The wheel is the carrier of a massage head's six rollers and turns at 30 rpm. Datum: its back face, z = 0, with z toward the skin.

At its centre it takes a 4.8 mm steel axle. This is round up to the back face and changes over the next 1.5 mm to a cross with 1.8 mm ribs, which carries 0.2 N m. At 24 mm radius, every 60 degrees, it takes a 4.7 mm snap pin from behind: a 6 × 0.7 mm collar at the back, and hooks that begin 7.2 mm in. A piece behind the wheel is keyed to it by three blocks, 2.4 × 3.7 mm and 2.5 mm high, at 9.2 mm radius, every 120 degrees, in line with pins. It also bears on the hub's back face and takes the rollers' thrust. One roller, 40.5 mm out, may be pushed back with 20 N. Rollers begin at 36.5 mm radius and stand 14.6 mm forward; only they may touch the skin. Five a year.

A spoke under each pin takes a roller's load straight to the hub. At its root, 7.4 mm out, the moment is 20 × 33.1 = 662 N mm. The spoke is two ribs, each about 2.1 mm wide and 6.6 mm deep, beside a slot. If one spoke took everything, they would see about 25 MPa, which PA12 can bear. A rim 63.5 mm across joins the spokes and shares the load.

The slots also receive the three keying blocks. The wheel is 8 mm wide, so the rollers stand 6.6 mm proud.

The pin holes are 4.9 mm, with a counterbore at the back for the collar and a ledge in front for the hooks. They are reamed after printing. Their bosses, 7.8 mm across, leave a wall that still prints. The cross hole is 0.08 mm tight on the axle, and a slit and two arcs let the hub spring.

The part in build123d (millimetres):

```python
"""Wheel."""

from math import radians, tan
from build123d import *

GRID = 8
BEAM_T = 7.9
HOLE_D = 4.9
CBORE_D = 6.2
CBORE_DEPTH = 0.8
AXLE_D = 4.8
AXLE_RIB = 1.8
AXLE_ROOT_R = 0.7
GRIP = 0.08  # a cross hole is so much smaller than its axle; the ribs carry the torque
GRIP_L = 5.8  # it grips over this length at most, and flares to each end
RUN_D = 5  # round seat for the axle at the hub's back, 0.2 clear
DRAFT = 0.7
SLOPE = tan(radians(DRAFT))
WALL = 1
WEB = 1.6
LEAD_IN = 0.3
STATIONS = 6
WHEEL_D = 63.5
WHEEL_W = GRID
WHEEL_MID = 3.5
RIM_MOUTH_D = 59
RIM_BORE_D, RIM_BORE_W = 52, 3
RIM_LIP = 1.2
RIM_BED_D, RIM_BED_W = 58, 2
PIN_CIRCLE_R = 3 * GRID
BOSS_D = 7.8  # leaves a wall that prints
BOSS_MOUTH_D = 6
SCOOP_D, SCOOP_FLOOR = 9.4, 6.4
SPOKE_BACK = 0.6
SPOKE_FRONT = 7.2
SPOKE_ROOT_W, SPOKE_TIP_W = 8.6, 6
SLOT_FROM, SLOT_TO = 7.4, 19.2
SLOT_ROOT_W, SLOT_TIP_W = 4.3, 2.6
LEDGE_W, LEDGE_DEPTH = 0.8, 0.8  # sunk border round each slot
HUB_D = 11.6
HUB_ARC_R, HUB_ARC = 3.9, 100
HUB_SLIT_L, HUB_SLIT_W = 9, 1
HUB_SEAT = 1.5  # the round shank of the main axle runs so far into the hub
KEY_ANGLE = 120  # direction of the main axle's rib and the hub's slit
ON_BASE = (Align.CENTER, Align.CENTER, Align.MIN)


def cross_ribs(under=0.0):
    """The two ribs of the cross axle, longer than its diameter."""
    with BuildSketch() as ribs:
        Rectangle(2 * AXLE_D, AXLE_RIB - under)
        Rectangle(AXLE_RIB - under, 2 * AXLE_D)
        fillet(ribs.vertices().sort_by_distance((0, 0, 0))[:4], AXLE_ROOT_R + under / 2)
    return ribs.sketch


def cross_section(under):
    """The axle's section, so much smaller all round."""
    with BuildSketch() as cross:
        add(cross_ribs(under))
        Circle((AXLE_D - under) / 2, mode=Mode.INTERSECT)
    return cross.sketch


def cross_hole(bottom, top):
    """Cutter for a cross hole that grips in its middle, with a lead-in at both ends."""
    flare = max((top - bottom - GRIP_L) / 2, 2 * LEAD_IN)
    low, high = bottom + flare, top - flare
    with BuildPart() as cutter:
        for z, under in ((bottom, -LEAD_IN), (low, GRIP), (high, GRIP), (top, -LEAD_IN)):
            with BuildSketch(Plane.XY.offset(z)):
                add(cross_section(under))
        loft(ruled=True)
    return cutter.part


def pin_hole(length=BEAM_T, waist=BEAM_T / 2, mouth_d=CBORE_D):
    """Cutter for a pin hole, up from z = 0: a counterbore for the collar, the drafted hole, a counterbore for the barb."""
    catch, slope = BEAM_T - CBORE_DEPTH, 2 * SLOPE
    with BuildPart() as cutter:
        with BuildSketch(Plane.XZ):
            Polygon((0, 0), (CBORE_D / 2, 0), (CBORE_D / 2 - CBORE_DEPTH * slope, CBORE_DEPTH),
                    (HOLE_D / 2 + (waist - CBORE_DEPTH) * SLOPE, CBORE_DEPTH), (HOLE_D / 2, waist), (HOLE_D / 2 + (catch - waist) * SLOPE, catch),
                    (mouth_d / 2 - (length - catch) * slope, catch), (mouth_d / 2, length), (0, length), align=None)
        revolve(axis=Axis.Z)
    return cutter.part


outer, mouth, bore, bed = WHEEL_D / 2, RIM_MOUTH_D / 2, RIM_BORE_D / 2, RIM_BED_D / 2
low, high, flared = WHEEL_MID - RIM_BORE_W / 2, WHEEL_MID + RIM_BORE_W / 2, bore + RIM_BORE_W * SLOPE
with BuildPart() as wheel:
    # Rim, with a groove outside and a cone toward each face inside
    with BuildSketch(Plane.XZ) as rim:
        Polygon((mouth, 0), (outer, 0), (outer, RIM_LIP), (bed, WHEEL_MID - RIM_BED_W / 2), (bed, WHEEL_MID + RIM_BED_W / 2),
                (outer, WHEEL_W - RIM_LIP), (outer, WHEEL_W), (mouth, WHEEL_W), (flared, high), (bore, WHEEL_MID), (flared, low), align=None)
        fillet(rim.vertices().group_by(Axis.Y)[-1], WALL / 2)
    revolve(axis=Axis.Z)
    with PolarLocations(PIN_CIRCLE_R, STATIONS):
        with Locations((0, 0, SCOOP_FLOOR)):
            Cone(SCOOP_D / 2, SCOOP_D / 2 + LEAD_IN, WHEEL_W - SCOOP_FLOOR, align=ON_BASE, mode=Mode.SUBTRACT)
    # Tapering spokes, their slots and the ledge round each
    with BuildSketch(Plane.XY.offset(WHEEL_MID)) as spokes:
        with PolarLocations(0, STATIONS):
            Polygon((0, -SPOKE_ROOT_W / 2), (SLOT_FROM, -SPOKE_ROOT_W / 2), (PIN_CIRCLE_R, -SPOKE_TIP_W / 2), (PIN_CIRCLE_R, SPOKE_TIP_W / 2),
                    (SLOT_FROM, SPOKE_ROOT_W / 2), (0, SPOKE_ROOT_W / 2), align=None)
    with BuildSketch(Plane.XY.offset(WHEEL_MID)) as slots:
        with PolarLocations(0, STATIONS):
            Polygon((SLOT_FROM, -SLOT_ROOT_W / 2), (SLOT_TO, -SLOT_TIP_W / 2), (SLOT_TO, SLOT_TIP_W / 2), (SLOT_FROM, SLOT_ROOT_W / 2), align=None)
    for face_z in (SPOKE_FRONT, SPOKE_BACK):
        extrude(spokes.sketch, face_z - WHEEL_MID, taper=DRAFT)
        extrude(slots.sketch, face_z - WHEEL_MID, taper=-DRAFT, mode=Mode.SUBTRACT)
    with BuildSketch(Plane.XY.offset(SPOKE_FRONT)) as ledges:
        add(slots.sketch_local)
        offset(amount=LEDGE_W)
    extrude(ledges.sketch, -LEDGE_DEPTH, mode=Mode.SUBTRACT)
    # Pin bosses and hub
    with BuildSketch(Plane.XY.offset(WHEEL_MID)) as bosses:
        with PolarLocations(PIN_CIRCLE_R, STATIONS):
            Circle(BOSS_D / 2)
    with BuildSketch(Plane.XY.offset(WHEEL_MID)) as hub:
        Circle(HUB_D / 2)
    for sketch, face_z in ((bosses, WHEEL_W), (bosses, 0), (hub, WHEEL_W), (hub, 0)):
        extrude(sketch.sketch, face_z - WHEEL_MID, taper=DRAFT)
    with PolarLocations(PIN_CIRCLE_R, STATIONS):
        add(pin_hole(WHEEL_W, WHEEL_MID, BOSS_MOUTH_D), mode=Mode.SUBTRACT)
    # Cross hole and seat for the main axle, with a slit and two arcs that let the hub spring
    add(cross_hole(0, WHEEL_W), rotation=(0, 0, KEY_ANGLE), mode=Mode.SUBTRACT)
    Cone(RUN_D / 2 + LEAD_IN / 3, RUN_D / 2, HUB_SEAT, align=ON_BASE, mode=Mode.SUBTRACT)
    with BuildSketch(Plane.XY.offset(WHEEL_MID)) as slit:
        SlotOverall(HUB_SLIT_L, HUB_SLIT_W, rotation=KEY_ANGLE)
    extrude(slit.sketch, WHEEL_W, both=True, taper=-DRAFT, mode=Mode.SUBTRACT)
    for side in (1, -1):
        with BuildSketch(Plane.XY.offset(WHEEL_MID + side * WEB / 2)) as arcs:
            for middle in (KEY_ANGLE - 90, KEY_ANGLE + 90):
                SlotArc(Edge.make_circle(HUB_ARC_R, start_angle=middle - HUB_ARC / 2, end_angle=middle + HUB_ARC / 2), HUB_SLIT_W)
        extrude(arcs.sketch, WHEEL_W, dir=(0, 0, side), taper=-DRAFT, mode=Mode.SUBTRACT)

result = wheel.part
```
